On a standing wheelchair, the knee pads, chest pad, screen and joystick all mount on round bars and must be adjustable along and about them. One common two-piece clamp does this. Design the lower piece, which stays on the thing that is mounted or, for the joystick, on the armrest.

- Bar: 20 mm diameter.
- Upper piece: mirrors the grip and is drawn down by two M6 screws, 30 mm apart across the bar.
- Mounted thing: a flat face with one M6 thread, on the bar's centre line. The screw has a button head, 10.5 mm wide and 3.3 mm high.
- The bar's centre may lie at most 20 mm from that face.
- Two clamps can sit 45 mm apart along a bar.
- Load: 400 N in any direction, and 10 N m about the bar.

Each chair uses seven: 7,000 a year.

Seven thousand alike pieces with one constant section suit an extrusion, sawn into 24 mm lengths. It is 6063-T6, drilled and tapped on the mill, then anodised.

The section is 44 mm wide and 17 mm high, with the bar's hollow in its top. The bar's centre lies 17.4 mm above the base, 0.4 mm beyond the top face. With a matching upper piece that leaves a gap of 0.8 mm, so the screws pinch the bar and not each other's faces.

The fixing screw hides under the bar. Its head sits in an 11 mm counterbore on a 3.5 mm floor and ends at 6.8 mm; the bar's underside is at 7.4, which leaves 0.6 mm over the head. A 4 mm floor would leave only 0.1 mm, and the extrusion's usual tolerance is 0.15 mm or more: the bar could then rest on the head and not in its hollow.

The two M6 threads run through the full height, 15 mm from the middle. If each screw pulls 5 kN, friction of 0.15 on both sides of the bar holds 2 × 10,000 × 0.15 × 0.01 = 30 N m, three times the need.

The part in CadQuery (millimetres):

```python
"""Clamp seat."""

import cadquery as cq

CLEAR = {3: 3.4, 4: 4.5, 5: 5.5, 6: 6.6, 8: 9, 10: 11}
SADDLE_W, SADDLE_H, SADDLE_L, SADDLE_GAP, SADDLE_SCREWS, BAR_D = 44, 17, 24, 0.8, 30, 20  # the split clamp and its bar
SADDLE_REACH, SADDLE_FLOOR, SADDLE_SINK = SADDLE_H + SADDLE_GAP / 2, 3.5, 11  # the floor keeps the screw's head 0.6 under the bar
FRONT = cq.Workplane("XZ")  # x, z; looks out of the base
REAR = cq.Workplane("ZX", origin=(0, SADDLE_H, 0))


def saddle(d):
    """Half of a split clamp, cut from a profile."""
    bar = cq.Workplane("XY").center(0, SADDLE_REACH).circle(BAR_D / 2).extrude(SADDLE_L, both=True)
    return (
        cq.Workplane("XY")
        .box(SADDLE_W, SADDLE_H, SADDLE_L, centered=(True, False, True))
        .edges("|Z")
        .fillet(1.5)
        .cut(bar)
        .copyWorkplane(FRONT)
        .pushPoints([(s * SADDLE_SCREWS / 2, 0) for s in (-1, 1)])
        .hole(d)
    )


def make_clamp_seat():
    """One screw under the bar holds it. The base lies on y = 0, y points to the bar, and the bar runs along z."""
    return (
        saddle(6)
        .copyWorkplane(REAR)
        .cboreHole(CLEAR[6], SADDLE_SINK, SADDLE_H - SADDLE_FLOOR)
    )


result = make_clamp_seat()
```
